A pool cleaner has to know whether it is under water before its pump runs. It measures conduction between two metal contacts on top of its dry housing; you design the contact.

Sizes are from the end of the plastic boss that the contact stands on, which is about 7.8 mm across. A hole of 3.15 mm runs down from there through boss and cover, 13.5 mm long. Inside, a small crimp socket needs at least 4 mm of bare metal to push on. The second contact stands 32 mm away.

The signal is 3.3 V at a tiny current. The outer end lives in chlorinated or salt water, and the passage must stay tight at 30 kPa. Two per cleaner make 60,000 a year.

At 60,000 a year a plain headed pin beats a turned one: it is formed from wire in seconds, with hardly any waste.

The wire is 316 stainless steel, passivated, because the head stands in chlorine or salt for its whole life.

The shank is 3 mm thick, which leaves 0.15 mm in the hole for a film of epoxy that both holds and seals it. It is 18 mm long: 13.5 mm in the plastic and 4.5 mm inside for the crimp socket. A small taper at its end leads it into hole and socket.

The head is 6 mm across and 1.6 mm high. It rests on the boss, sets the depth while the epoxy cures, and gives the water its contact face. Its upper edge is rounded by 0.5 mm.

CAD program (build123d, mm):

```python
"""Water electrode."""

from build123d import *

ELECTRODE = (3, 6, 18, 1.6)


def outline(points, plane=Plane.XY):
    """A closed outline through (u, v), or (u, v, r) where the corner is round."""
    spots = [plane.from_local_coords(Vector(*p[:2])) for p in points]
    face = Face(Wire.make_polygon(spots))
    for spot, p in zip(spots, points):
        if len(p) > 2:
            face = face.fillet_2d(p[2], [min(face.vertices(), key=lambda v: (Vector(v) - spot).length)])
    return face.outer_wire()


shank, head, length, high = ELECTRODE
with BuildPart() as pin:
    with BuildSketch(Plane.XZ):
        add(Face(outline([(0, high), (head / 2, high, 0.5), (head / 2, 0), (shank / 2, 0), (shank / 2, 0.4 - length), (shank / 2 - 0.3, -length), (0, -length)])))
    revolve(axis=Axis.Z)

result = pin.part
```
